This is the rear wall of a stained wooden keepsake box, 205 mm long and 65 mm high outside. Datum: outer face y = 0, base z = 0, mid-length x = 0.

- Each end meets an end wall of equal thickness in a 45° mitre.
- A loose floor, 3 mm thick, has its underside at z = 5 and its edge at y = 8.5. It needs 0.5 mm of edge room and carries 20 N.
- Each corner takes two triangular keys, 2.95 mm thick, with 23 mm legs, centred at z = 16.5 and 48.5. They must not show inside.
- Two hinges, 25 mm long, sit at x = ±59. Barrels are 3.5 mm across, leaves 1.5 mm thick. The lid leaf reaches into the box.
- The lid's underside lies at z = 66, level with the tops of the barrels.
- Hinge screws, 2 x 12 mm, stand 8 mm either side of each hinge's centre at y = 9.
- Each hinge presses down with 25 N.
- Mass: 80 g at most.
- Quantity: 2,000 a year.

The keys set the thickness. They reach 23/√2 = 16.3 mm in along the mitre, so the wall must exceed 11.5 mm; 13 mm leaves 2.1 mm of cover at the inside corner.

Cedar makes about 59 g at 0.38 kg/l, where beech would make over 110 g. The wall is planed strip with its grain lengthwise, mitred and grooved loose. Key slots, 3 mm wide, and hinge notches are cut once the body is glued.

The groove is 3.4 mm wide and 5 mm deep, which gives the floor its edge room and leaves 8 mm of wood outside.

The barrels' undersides lie at 66 − 3.5 = 62.5 mm, so the notches are 2.5 mm deep. They are 26 mm long and run right across the wall, because the lid leaf dips 0.5 mm below the rim on its way inside.

Pilots are 1.4 mm across and 11.2 mm deep, for 10.5 mm of screw below the leaf. Outer top and bottom edges are eased 1 mm for the hand.

CAD program (CadQuery, mm):

```python
"""Back wall."""

import math

import cadquery as cq

LENGTH = 205
BODY_H = 65
MITRE = 45
CORNER_R = 2
WALL_EASE = 1  # edges drawn sharp are broken in sanding
WALL_T = 13  # thick enough to hide the keys from inside
KERF = 3  # one saw cuts all the key slots
GROOVE_Z = 5  # underside of the bottom
GROOVE_W, GROOVE_DEPTH = 3.4, 5
BODY_KEY_LEG = 23
BODY_KEY_IN = 16.5  # from the base and from the rim to the key's middle
BODY_KEY_ZS = (BODY_KEY_IN, BODY_H - BODY_KEY_IN)
HINGE_X = 59
HINGE_XS = (-HINGE_X, HINGE_X)
HINGE_L = 25
BARREL_D = 3.5
AXIS_IN = 1.5  # from the back face
BACK_GAP = 1  # the hinges hold the lid off the back rim, so that it shuts at the front
NOTCH_L, NOTCH_DEPTH = HINGE_L + 1, BARREL_D - BACK_GAP
HOLE_PITCH = 16
WALL_HOLE_OUT = 7.5
HOLE_XS = [x + side * HOLE_PITCH / 2 for x in HINGE_XS for side in (-1, 1)]
WALL_HOLES = [(x, AXIS_IN + WALL_HOLE_OUT) for x in HOLE_XS]
PILOT_D, PILOT_DEPTH = 1.4, 11.2
FROM_FACE = (True, False, False)


def key_slots(length, leg, heights):
    """What the saw takes out across the two mitred ends."""
    slots = cq.Workplane("XY")
    for z in heights:
        slots = slots.union(
            cq.Workplane("XY", origin=(0, 0, z))
            .pushPoints([(-length / 2, 0), (length / 2, 0)])
            .polygon(4, 2 * leg)
            .extrude(KERF / 2, both=True)
        )
    return slots


def plain_wall(length):
    inner = length / 2 - WALL_T / math.tan(math.radians(MITRE))
    mitred = (
        cq.Workplane("XY")
        .polyline([(-length / 2, 0), (length / 2, 0), (inner, WALL_T), (-inner, WALL_T)])
        .close()
        .extrude(BODY_H)
    )
    # groove for the bottom
    groove = cq.Workplane("XY", origin=(0, WALL_T - GROOVE_DEPTH, GROOVE_Z)).box(
        length, GROOVE_DEPTH, GROOVE_W, centered=FROM_FACE
    )
    return (
        cq.Workplane("XY")
        .box(length, 2 * WALL_T, BODY_H, centered=FROM_FACE)
        .edges("|Z")
        .fillet(CORNER_R)
        .faces("<Z or >Z")
        .edges()
        .fillet(WALL_EASE)
        .intersect(mitred)
        .cut(groove)
        .cut(key_slots(length, BODY_KEY_LEG, BODY_KEY_ZS))
    )


# each notch takes both leaves of a hinge
notch_floor = cq.Workplane("XY", origin=(0, 0, BODY_H - NOTCH_DEPTH))
notches = notch_floor.pushPoints([(x, 0) for x in HINGE_XS]).box(
    NOTCH_L, WALL_T, NOTCH_DEPTH, centered=FROM_FACE
)
pilots = (
    cq.Workplane("XY", origin=(0, 0, BODY_H - NOTCH_DEPTH))
    .pushPoints(WALL_HOLES)
    .circle(PILOT_D / 2)
    .extrude(-PILOT_DEPTH)
)

result = plain_wall(LENGTH).cut(notches).cut(pilots)
```
